The fixed end of a grapple's closing cylinder, by which it hangs on a jaw's lever.
- Datum: the eye's axis; x runs along the cylinder, y up.
- Pin: 25 mm, in two bushes of 30 mm outside diameter, each 20 mm long. The lugs are 43 mm apart.
- Cylinder: its flat end, 72 mm across, is at x = 56 mm and is welded on. Oil passes through a 6.8 mm hole on the axis.
- Oil port: a 24 mm boss is welded on top, at x = 39 mm, y = 24 mm.
- When the jaws shut, a 30 mm pivot pin comes to x = 26, y = -39.6 mm.
- 62 kN push, 47 kN pull, 220 bar.
- Greased on site from above.
- 300 a year.

The oil has to turn a corner inside this part, so it is a solid block: S355, which welds well, milled to outline. It is 42 mm wide, for 0.5 mm of play at each lug.

The eye has a radius of 24 mm round a 30 mm bore. On pull its weakest side is the top, where the nipple's thread is cut: 23.3 kN / 306 mm² = 76 MPa.

The block runs straight back from the top of the eye, so the port boss gets a flat seat. Underneath it is cut up to y = -19 mm. The pivot pin's top comes to -24.6 mm, which leaves 5.6 mm; at full depth it would be 0.6 mm. A 12 mm radius blends the neck into the eye.

A 6.8 mm hole from the cylinder's end meets a 6 mm hole from the port. The grease nipple's M8 x 1 hole opens between the two bushes, which stand 2 mm apart, so one nipple feeds both.

The part in FreeCAD (millimetres):

```python
"""Base eye."""

import FreeCAD as App
import Part
from FreeCAD import Vector
from math import atan2, cos, degrees, radians, sin, sqrt, tan


def polar(r, angle, centre=(0, 0)):
    return centre[0] + r * cos(radians(angle)), centre[1] + r * sin(radians(angle))


def radial(r, angle, z):
    return App.Placement(Vector(*polar(r, angle), z), App.Rotation(Vector(0, 0, 1), Vector(*polar(1, angle), 0)))


M8_FINE = (8, 1, 7)


def tapped(thread, length, depth):
    return dict(d=thread[2], depth=depth, tap=thread[0], tap_depth=length)


def drilled(d, depth):
    return dict(d=d, depth=depth)


BUSH_D = 30
EYE_W = 42
EYE_R = 24
BASE_L, BASE_NECK, BASE_PORT = 56, 19, 39
OIL_WAY, CROSS_WAY = 6.8, 6
EYE_NIPPLE = (radial(EYE_R, 90, 0), tapped(M8_FINE, 13, 15))
BASE_EYE_DRILLINGS = [
    (radial(BASE_L, 0, 0), drilled(OIL_WAY, BASE_L - BASE_PORT + 3)),
    (App.Placement(Vector(BASE_PORT, EYE_R, 0), App.Rotation(Vector(0, 0, 1), Vector(0, 1, 0))), drilled(CROSS_WAY, EYE_R)),
    EYE_NIPPLE,
]


def drilling(d, depth, tap=None, tap_depth=0):
    """A drilled hole that runs down from its place, with the drill's point, and its thread at the major diameter."""
    point = d / 2 / tan(radians(59))
    hole = Part.makeCylinder(d / 2, depth, Vector(0, 0, -depth))
    hole = hole.fuse(Part.makeCone(0, d / 2, point, Vector(0, 0, -depth - point)))
    if tap:
        hole = hole.fuse(Part.makeCylinder(tap / 2, tap_depth, Vector(0, 0, -tap_depth)))
    return hole.removeSplitter()


def drill_all(shape, drillings):
    for place, hole in drillings:
        tool = drilling(**hole)
        tool.Placement = place
        shape = shape.cut(tool)
    return shape


def base_eye_outline():
    # clears the pivot pin when the jaws are shut
    fillet_r = 12
    y = -BASE_NECK - fillet_r
    x = -y and sqrt((EYE_R + fillet_r)**2 - y**2)
    angle = degrees(atan2(-y, -x))
    neck = Vector(x, -BASE_NECK, 0)
    fillet_mid = Vector(*polar(fillet_r, (90 + angle) / 2, (x, y)), 0)
    fillet_end = Vector(*polar(fillet_r, angle, (x, y)), 0)
    low, high, top = Vector(BASE_L, -BASE_NECK, 0), Vector(BASE_L, EYE_R, 0), Vector(0, EYE_R, 0)
    return Part.Face(Part.Wire([
        Part.LineSegment(neck, low).toShape(),
        Part.LineSegment(low, high).toShape(),
        Part.LineSegment(high, top).toShape(),
        Part.Arc(top, Vector(-EYE_R, 0, 0), fillet_end).toShape(),
        Part.Arc(fillet_end, fillet_mid, neck).toShape(),
    ]))


outline = base_eye_outline()
outline.translate(Vector(0, 0, -EYE_W / 2))
eye = outline.extrude(Vector(0, 0, EYE_W))
eye = eye.cut(Part.makeCylinder(BUSH_D / 2, EYE_W, Vector(0, 0, -EYE_W / 2)))
bore_edges = [e for e in eye.Edges if isinstance(e.Curve, Part.Circle) and abs(e.Curve.Radius - BUSH_D / 2) < 0.01]
eye = eye.makeChamfer(0.5, bore_edges)
eye = drill_all(eye, BASE_EYE_DRILLINGS)

result = eye
Part.show(result)
```
